Background: two motor housings of an outdoor camera head each have an amplifier, encoder and cable clips in a recess at the back. A cover shuts that recess and comes off for service.

Requirements, with the shaft axis as datum and the housing's tail toward -x:

- The housing's back face is flat, 142 mm wide and round about the axis. Its recess has a radius of 61 mm and reaches x = -83.5. Three lands in the recess, 9 mm wide and flush with the face, have M3 threads 8 mm deep at (54, 0) and (-44, ±55).
- Plugs and looms stand up to 10.7 mm out of that face, nearly all over the recess. Beyond it, at x = -95, y = ±16 and ±46, four M5 screw heads stand 5 mm out.
- A fixed bracket begins at x = -107 on one of the two housings.
- Keep driven rain out, also after many openings.
- The cover carries no load but knocks from hands and cases.
- It may face down or backward.
- 50 are needed each year.

The looms need 10.7 mm, so the hollow is 11 mm deep, and a 2 mm wall makes the cover 13 mm high. It follows the housing's D shape with a 67 mm radius and ends at x = -106, 1 mm before the bracket.

Sheet metal would be lighter, but it gives no firm rim for a seal. Milled from 6061, the rim is about 6 mm wide and holds a groove 3 mm wide and 1.2 mm deep for a rubber gasket. The rim closes metal to metal, so the squeeze is the same after every opening.

Three countersunk M3 screws hold it, at (54, 0) and (-44, ±55). They stand in solid lugs inside the gasket line, so their holes would let rain in past the gasket: at every closing, the screws are bedded in non-setting sealant under their heads. The outer edge is rounded to 3 mm for hands and cables.

CAD program (build123d, mm):

```python
"""Back cover."""

from build123d import *

ADD = Mode.ADD
CUT = Mode.SUBTRACT
UP, DOWN = (0, 0, 1), (0, 0, -1)
CLEAR = {3: 3.4, 4: 4.5, 5: 5.5, 6: 6.6, 10: 10.5}
COVER_R, COVER_TAIL, COVER_CORNER = 67, 106, 8
BACK_T = 13
COVER_WALL = 2
BACK_SCREWS = [(54, 0), (-44, 55), (-44, -55)]
RECESS_R = 61
GASKET_R = 64
GROOVE_W = 3
GASKET_GROOVE = 1.2


def box2(x0, x1, y0, y1, r=0):
    with BuildSketch() as sketch, Locations(((x0 + x1) / 2, (y0 + y1) / 2)):
        RectangleRounded(x1 - x0, y1 - y0, r) if r else Rectangle(x1 - x0, y1 - y0)
    return sketch.sketch


def d_shape(r, tail, corner=0):
    """Round about the axis, square at the tail, toward -x."""
    with BuildSketch() as sketch:
        with BuildLine():
            Polyline((0, r), (-tail, r), (-tail, -r), (0, -r))
            ThreePointArc((0, -r), (r, 0), (0, r))
        make_face()
        if corner:
            fillet(sketch.vertices().group_by(Axis.X)[0], corner)
    return sketch.sketch


def less(outline, islands, r=0):
    """A pocket's outline less its islands, with the corners that this makes rounded for the cutter."""
    with BuildSketch() as sketch:
        add(outline)
        for island in islands:
            add(island, mode=CUT)
        edges = sketch.edges()
        ways = lambda v: [e.tangent_at(k) for e in edges for k in (0, 1) if (e.position_at(k) - Vector(v)).length < 1e-4]
        if r:
            fillet([v for v in sketch.vertices() if abs(ways(v)[0].dot(ways(v)[1])) < 0.999], r)
    return sketch.sketch


def prism(sketch, low, high, mode=ADD, along="z"):
    """Extrudes a sketch of (x, y) along z, of (x, z) along y, or of (y, z) along x."""
    plane, way = {"z": (Plane.XY.offset(low), UP), "y": (Plane.XZ.offset(-low), (0, 1, 0)), "x": (Plane.YZ.offset(low), (1, 0, 0))}[along]
    extrude(plane * sketch, amount=high - low, dir=way, mode=mode)


def spot(point, out=UP):
    """A place on a face whose outside is toward out."""
    return Plane(point, x_dir=(0, 1, 0) if abs(out[0]) > 0.99 else Vector(1, 0, 0) - Vector(out) * out[0], z_dir=out).location


def spots(points, level, out=UP):
    """Places on a face across x, y or z, each from its two other coordinates."""
    k = [abs(v) for v in out].index(1)
    return [spot((*p[:k], level, *p[k:]), out) for p in points]


def bore(d, depth, mode=CUT):
    Cylinder(d / 2, depth, align=(Align.CENTER, Align.CENTER, Align.MAX), mode=mode)


def countersunk(m, depth):
    bore(CLEAR[m], depth)
    Cone(CLEAR[m] / 2, 1.12 * m, 1.12 * m - CLEAR[m] / 2, align=(Align.CENTER, Align.CENTER, Align.MAX), mode=CUT)


def rim(part, axis, end):
    """The outer edges of the first or last face along an axis."""
    return part.faces().sort_by(axis)[end].outer_wire().edges()


def cover_lugs():
    """Lands round the three back cover screws, in cover and housing alike."""
    (x, _), (side_x, side_y), _ = BACK_SCREWS
    return [box2(x - 4.5, 80, -4.5, 4.5, 4.4), box2(side_x - 4.5, side_x + 4.5, side_y - 4.5, 80, 4.4), box2(side_x - 4.5, side_x + 4.5, -80, 4.5 - side_y, 4.4)]


def gasket_band(width):
    with BuildSketch() as sketch:
        for side, mode in ((width / 2, ADD), (-width / 2, CUT)):
            add(d_shape(GASKET_R + side, COVER_TAIL - COVER_R + GASKET_R + side, COVER_CORNER - COVER_R + GASKET_R + side), mode=mode)
    return sketch.sketch


with BuildPart() as part:
    prism(d_shape(COVER_R, COVER_TAIL, COVER_CORNER), -BACK_T, 0)
    fillet(rim(part, Axis.Z, 0), 3)
    prism(less(d_shape(RECESS_R, COVER_TAIL - 5.5), cover_lugs(), 3.5), COVER_WALL - BACK_T, 0, CUT)
    prism(gasket_band(GROOVE_W), -GASKET_GROOVE, 0, CUT)
    with Locations(spots(BACK_SCREWS, -BACK_T, DOWN)):
        countersunk(3, BACK_T)

result = part.part
```
